- Ties the end of a cage's roof bar to the roof rail that lies across the top of it.
- Datum: the axis of an M8 bolt through the rail, in the middle of its 40 mm height.
- The bar is 40 × 40 × 1.5 mm stainless tube, bare metal, with its centre 40 mm below the datum. Its end is flush with the rail's outer face.
- A brace of 25 × 25 mm stainless tube is welded under the bar's end, in the middle of its width. Its outer face is flush with the bar's end.
- The tube's end must be closed, but gas has to escape while it is welded.
- Load: its share of the bar's weight, about 6 N, and a hand pulling on it. The cage has no rated load.
- Outdoors, light rain.
- 40 a year.

Bar end and rail face lie in one plane, so a flat plate across both does the job without a fold. It is laser-cut from 3 mm 304 to suit the bare stainless bar, tumbled, and passivated after welding.

The plate is 48 × 76 mm. It stands 4 mm past the bar on each side and 2 mm below it, which leaves a ledge for the weld, save where the brace stands under the bar. There the plate laps the brace by 2 mm, so the brace's own weld is dressed flush first. Above the rail bolt it runs on for 14 mm, so 9.5 mm of metal remains over the 9 mm hole.

A second 9 mm hole lies 40 mm lower, over the middle of the tube. It lets the welding gas out, while the plate closes the rest of the end. Corners have a 6 mm radius because hands reach up here.

CAD program (CadQuery, mm):

```python
"""Roof bracket. y points up and z outboard; the origin is the middle of the face that lies on the bar's end, 24 mm below the rail bolt's axis."""

import cadquery as cq

CLEAR = {3: 3.4, 4: 4.5, 5: 5.5, 6: 6.6, 8: 9, 10: 11, 12: 13}
FRAME = 40  # side of the steel frame tube
HALF = FRAME / 2
ROOF_BRACKET, ROOF_BRACKET_T = (48, 76), 3


def plate(length, width, thickness, radius):
    """A rounded plate on z = 0."""
    return (
        cq.Workplane("XY")
        .rect(length, width)
        .extrude(thickness)
        .edges("|Z")
        .fillet(radius)
    )


bracket = (
    plate(*ROOF_BRACKET, ROOF_BRACKET_T, 6)
    .faces(">Z")
    .workplane(origin=(0, 0, ROOF_BRACKET_T))
    .pushPoints([(0, HALF + 4), (0, -HALF + 4)])  # the lower hole vents the bar
    .hole(CLEAR[8])
)

result = bracket
```
